Background: a toy robot's right arm rises sideways on a pivot inside its shoulder, and friction keeps the pose. This part is the shoulder's front shell and carries that pivot.

Measured from the shoulder's swing axis on the shell's rear seam (x outward, y up):
- Pivot at x = 2.5, y = 0, square to the seam.
- Upper-arm link on it: eye 4.4 mm thick, centred on the seam, bore 6.5 mm; fan of 9.6 mm radius, rim 6.2 wide, its top cut flat 7.45 mm above the pivot when the arm hangs. Travel from 10 degrees inward to 90 outward, with stops.
- Friction ring 4 x 1.5 mm in the eye's bore, centred 1.2 mm behind the seam; it wants about 23% squeeze.
- Rear shell: a flat face 2.3 mm behind the seam at the pivot; a 2 x 6 tapping screw comes through its 1.6 mm floor.
- Shoulder peg: 6 mm square to x = -4.3, then a head 8 x 9 x 1.4 mm. Torso face at x = -7.0.
- The arm may be pulled with 67 N.
- Yearly need: 200,000.

The pivot decides this half. It is moulded in one with the ABS shell, which saves a loose pin and lines it up with the slot.

The post starts as a journal of 6.3 mm, 0.1 mm a side under the link's bore, and carries the arm. Over the 2.2 mm that it shares with the eye, 67 N presses with about 5 MPa. Just behind the seam it steps down to 4.2 mm for the ring: (6.5 - 4.2) / 2 = 1.15 mm of gap squeezes a 1.5 mm cord by 23%. The post ends against the rear shell, so the screw clamps plastic on plastic and leaves the link 0.1 mm free on each side. A 1.6 mm hole down its middle takes the thread and keeps the post from sinking as it cools.

Round it stands a D-shaped shell, 1.5 mm thick. It has a slot with the arm's lower stop, and half a square hole for the peg in an end wall of 2 mm. Above the peg that wall is 1.5 mm thick and stands 7.5 mm from the pivot, where the fan's flat top meets it at 90 degrees: the upper stop. A lip 0.6 mm high lines up the seam.

CAD program (build123d, mm):

```python
"""Right cap front."""

import math
from functools import cache
from build123d import *

WALL = 1.5
JOINT_WALL = 2
DRAFT = 1
PLAY = 0.1  # a side, between mouldings
LIP, SKIRT = 0.9, 0.7  # seams are half laps: a lip's height unless told, and the wall that is left outside it
SPIGOT_D = 4.2
SEAT_D = 6.5
JOURNAL_D = SEAT_D - 2 * PLAY
SCREW_D, SCREW_L = 2, 6
PILOT_D, BOSS_D, CLEAR_D = 1.6, 4.2, 2.3
WELL_D = 4.4
SLEEVE_D = 6.6
WELL_FLOOR = 1.6
CAP = [(12.6, 0), (11.5, 5.4), (8.2, 10), (3.1, 12.7), (-2.5, 12.9), (-8.5, 11.4), (-13, 6), (-14, 0)]
CAP_RISE = [(0, 0, 0), (3, 0.06, 0), (6.8, 0.2, 0), (8.6, 1, 0.3), (10.8, 3.4, 1.3), (13, 6.8, 2.4)]
CAP_CHEEK, CHEEK_R, CHEEK_AT = 12, 55, (-1, -2.5)  # a nearly flat facet in front and behind: its height, radius and middle
CAP_BASE, CAP_COLLAR, CAP_BACK, CAP_BEVEL = -6.5, 11, -5.3, (-4, 8)  # the round collar that turns on the torso; the D's straight back, and its bevel
SLOT_W, SLOT_TOP = 6.8, 61
CAP_LIP = 0.6  # the height of this shell's lip
PEG_D = 6
PEG_HEAD = (8, 9, 1.4)
LIFT_OUT = 2.5
LIFT_RANGE = (-10, 90)
LINK_W = 8.4
LINK_T = 4.4
CAP_JAW, LIFT_RING = LINK_T / 2 + PLAY, -1.2
RING_AT = 0.9


def tan(degrees):
    return math.tan(math.radians(degrees))


def polar(radius, degrees, centre=(0, 0)):
    return (centre[0] + radius * math.cos(math.radians(degrees)), centre[1] + radius * math.sin(math.radians(degrees)))


def oblong(x0, y0, x1, y1, radius=0):
    return [(x0, y0, radius), (x1, y0, radius), (x1, y1, radius), (x0, y1, radius)]


def outline(corners, z=0, inset=0):
    """A closed wire through corners (x, y, radius), counter-clockwise, drawn in by inset."""
    spots = [Vector(p[0], p[1], z) for p in corners]
    ends = []
    for k, spot in enumerate(spots):
        come, go = (spot - spots[k - 1]).normalized(), (spots[(k + 1) % len(spots)] - spot).normalized()
        turn = math.atan2(come.cross(go).Z, come.dot(go))
        inward = Vector(-come.Y - go.Y, come.X + go.X).normalized()
        spot += inward * (inset / math.cos(turn / 2))
        radius = corners[k][2] if len(corners[k]) > 2 else 0
        radius = radius and max(radius - inset * math.copysign(1, turn), 0.15)
        run = radius * abs(math.tan(turn / 2))
        ends.append((spot - come * run, spot + inward * math.copysign(radius / math.cos(turn / 2) - radius, turn), spot + go * run, radius))
    edges = []
    for (a, middle, b, radius), after in zip(ends, ends[1:] + ends[:1]):
        edges += [Edge.make_three_point_arc(a, middle, b)] if radius else []
        edges.append(Edge.make_line(b, after[0]))
    return Wire(edges)


def stepped(corners, *levels):
    """A solid of one outline through levels (z, inset), straight from each to the next."""
    return Solid.make_loft([outline(corners, z, inset) for z, inset in levels], ruled=True)


def drafted(corners, root, tip, draft=DRAFT, inset=0):
    """An outline drawn from z = root to tip, narrowing by the draft."""
    return stepped(corners, (root, inset), (tip, inset + abs(tip - root) * tan(draft)))


def turned(*rings, at=(0, 0)):
    """A round solid about an upright axis, through rings (z, diameter)."""
    rim = [(0, 0, rings[0][0]), *[(d / 2, 0, z) for z, d in rings], (0, 0, rings[-1][0])]
    return Pos(*at) * Solid.revolve(Face(Wire.make_polygon(rim)), 360, Axis.Z).rotate(Axis.Z, 50)


def post(at, d, tip, root, draft=0.6):
    """A round post, or a core pin, of diameter d at its tip, which widens toward its root."""
    return turned((tip, d), (root, d + 2 * abs(root - tip) * tan(draft)), at=at)


def above(z=0):
    return Solid.make_box(400, 400, 200, Plane((-200, -200, z)))


def lap(inside, lip, low=-200, high=200, height=LIP):
    """The lip of a seam on z = 0, or its groove, between two values of y. inside(wall) is the grooved half less a wall."""
    more = 0 if lip else 0.2
    band = inside(SKIRT + PLAY * lip) & Solid.make_box(400, high - low + 2 * more, height + 0.2 + 2 * more, Plane((-200, low - more, -0.2 - more)))
    return flipped(band) if lip else band


def eased(rows):
    """Rows of numbers as the cage of a cubic curve: the curve's own rows, four to each step."""
    for _ in range(2):
        kept = [rows[0], *[[(a + 6 * b + c) / 8 for a, b, c in zip(*three)] for three in zip(rows, rows[1:], rows[2:])], rows[-1]]
        between = [[(a + b) / 2 for a, b in zip(*two)] for two in zip(rows, rows[1:])]
        rows = [row for pair in zip(kept, between) for row in pair] + [kept[-1]]
    return rows


def pillow(contours, wall=0):
    """Half a sculpted body on z = 0, lofted upward through a cage of closed contours (z, points), less a wall all round.
    The first contour is the rim; the body reaches a little below it."""
    (_, rim), (z1, second) = contours[:2]
    under = [(2 * p[0] - q[0], 2 * p[1] - q[1]) for p, q in zip(rim, second)]
    rows = eased([[z, *[v for p in points for v in p]] for z, points in [(-z1, under), *contours]])[2:]
    net = [[Vector(x, y, row[0]) for x, y in zip(row[1::2], row[2::2])] for row in rows]
    wires, count = [], len(rim)
    for k, ring in enumerate(net):
        low, high = net[max(k - 1, 0)], net[min(k + 1, len(net) - 1)]
        normals = [(ring[(j + 1) % count] - ring[j - 1]).cross(high[j] - low[j]).normalized() for j in range(count)]
        drop = wall * sum(n.Z for n in normals) / count
        poles = [p - Vector(0, 0, drop) - Vector(n.X, n.Y) * ((wall - drop * n.Z) / max(1 - n.Z ** 2, 0.15)) for p, n in zip(ring, normals)]
        wires.append(Wire([Edge.make_bspline(poles, range(count + 1), 3, periodic=True)]))
    return Solid.make_loft(wires)


def drawn_in(points, by):
    """A cage's contour, drawn in all round."""
    out = []
    for k, (x, y) in enumerate(points):
        way = (Vector(points[(k + 1) % len(points)]) - Vector(points[k - 1])).normalized()
        out.append((x - way.Y * by, y + way.X * by))
    return out


def flipped(shape):
    return shape.mirror(Plane.XY)


def fin(x0, y0, x1, y1, tip, root=40):
    """A rib of that outline at its tip, which thickens toward its root."""
    return drafted(oblong(x0, y0, x1, y1), tip, root, -0.6)


def boss(at, tip, root=40, d=BOSS_D):
    return post(at, d, tip, root)


def pilot(at, mouth, deep=SCREW_L):
    """The cored hole that a tapping screw cuts its thread in, with a lead-in."""
    way = math.copysign(1, deep)
    return turned((mouth - way, SCREW_D + 0.2), (mouth, SCREW_D + 0.2), (mouth + way * 0.3, PILOT_D), (mouth + deep, PILOT_D - abs(deep) * 0.018), at=at)


def well(at, foot, nest=0, top=40, hole=CLEAR_D, seat=WELL_FLOOR):
    """What is cored out of a sleeve: the well, the screw's hole, and a nest that centres the boss."""
    floor = foot + seat
    under = [(foot - nest - 0.1, BOSS_D + 0.7), (foot - nest + 0.3, BOSS_D + 2 * PLAY), (foot, BOSS_D + 2 * PLAY)] if nest else []
    return turned(*under, (foot - (0 if nest else 0.1), hole), (floor, hole), (floor, WELL_D), (top, WELL_D + 2 * (top - floor) * tan(0.6)), at=at)


@cache
def cap_body(wall=0):
    """Half a shoulder cap about the swing axis x, less a wall: a D-shaped barrel with a flat cheek, on a round collar."""
    rim = [*CAP, *[(x, -y) for x, y in CAP[-2:0:-1]]]
    (edge, foot), r = CAP_BEVEL, CAP_COLLAR - wall
    back = [(CAP_BACK - 0.1, -4), (CAP_BACK + 0.1, foot, 2 + wall), (2 * edge - CAP_BACK, 2 * CAP_CHEEK - foot), (18, 16), (18, -4)][::-1]
    with BuildPart() as body:
        add(pillow([(z, [(x, y - drop) for x, y in drawn_in(rim, by)]) for z, by, drop in CAP_RISE], wall))
        add(Solid.extrude(Face(Plane.XZ * outline(back, -20, wall)), (0, -40, 0)), mode=Mode.INTERSECT)
        add(Pos(*CHEEK_AT, CAP_CHEEK - CHEEK_R) * Rot(0, 90, 0) * Solid.make_sphere(CHEEK_R - wall), mode=Mode.INTERSECT)
        add(Rot(0, 90, 0) * turned((CAP_BASE - 1, 2 * r + 0.2), (-1, 2 * r - 0.6)).rotate(Axis.Z, -50) & drafted(oblong(CAP_BASE + wall, -20, 20, 20), -1, 15, 0.6, -0.01))
    return body.part


def cap_slot():
    """The link's slot: its lower end stops the arm's fall."""
    edge = Pos(LIFT_OUT, 0) * Rot(0, 0, LIFT_RANGE[0])
    low = [tuple((edge * Pos(-LINK_W / 2 - 0.05, y)).position)[:2] for y in (-7, -18)]
    return drafted([*low, (20, -18), (20, 18), polar(20, SLOT_TOP), polar(8, SLOT_TOP)], -1, SLOT_W / 2, 3, -0.16)


def cap_key_hole():
    return drafted(oblong(CAP_BASE - 2, -PEG_D / 2, CAP_BASE + JOINT_WALL + 0.3, PEG_D / 2), -1, PEG_D / 2 + 0.05, 0, -0.05)


def cap_half(front):
    hinge, cheek, pad = (LIFT_OUT, 0), CAP_JAW, PEG_HEAD[0] / 2
    with BuildPart() as cap:
        add(cap_body() & above())
        add(lap(cap_body, front, height=CAP_LIP), mode=Mode.ADD if front else Mode.SUBTRACT)
        with BuildPart(mode=Mode.SUBTRACT):
            add(cap_body(WALL))
            add(boss(hinge, cheek, 12, SLEEVE_D + 0.2), mode=Mode.SUBTRACT)
            add(fin(CAP_BASE, -pad, CAP_BASE + JOINT_WALL - 0.05, pad, -1, 12), mode=Mode.SUBTRACT)  # bears the peg's head
            add([fin(LIFT_OUT - x, -y, LIFT_OUT + x, y, cheek, 12) for x, y in ((4.3, 0.5), (0.5, 4.3))], mode=Mode.SUBTRACT)  # guide the link's eye
        add([cap_slot() - post(hinge, 9, -2, 4), cap_key_hole()], mode=Mode.SUBTRACT)
        if front:
            add(turned((cheek, JOURNAL_D), (LIFT_RING + RING_AT + 0.25, JOURNAL_D), (LIFT_RING + RING_AT, JOURNAL_D - 0.5), (LIFT_RING + RING_AT, SPIGOT_D), (0.25 - cheek, SPIGOT_D), (-cheek, SPIGOT_D - 0.5), at=hinge))
            add(pilot(hinge, -cheek, 12.6), mode=Mode.SUBTRACT)
        else:
            add(well(hinge, cheek, top=14), mode=Mode.SUBTRACT)
    return cap.part


@cache
def make_left_cap_front():
    return cap_half(True)


result = mirror(make_left_cap_front(), Plane.XY)
```
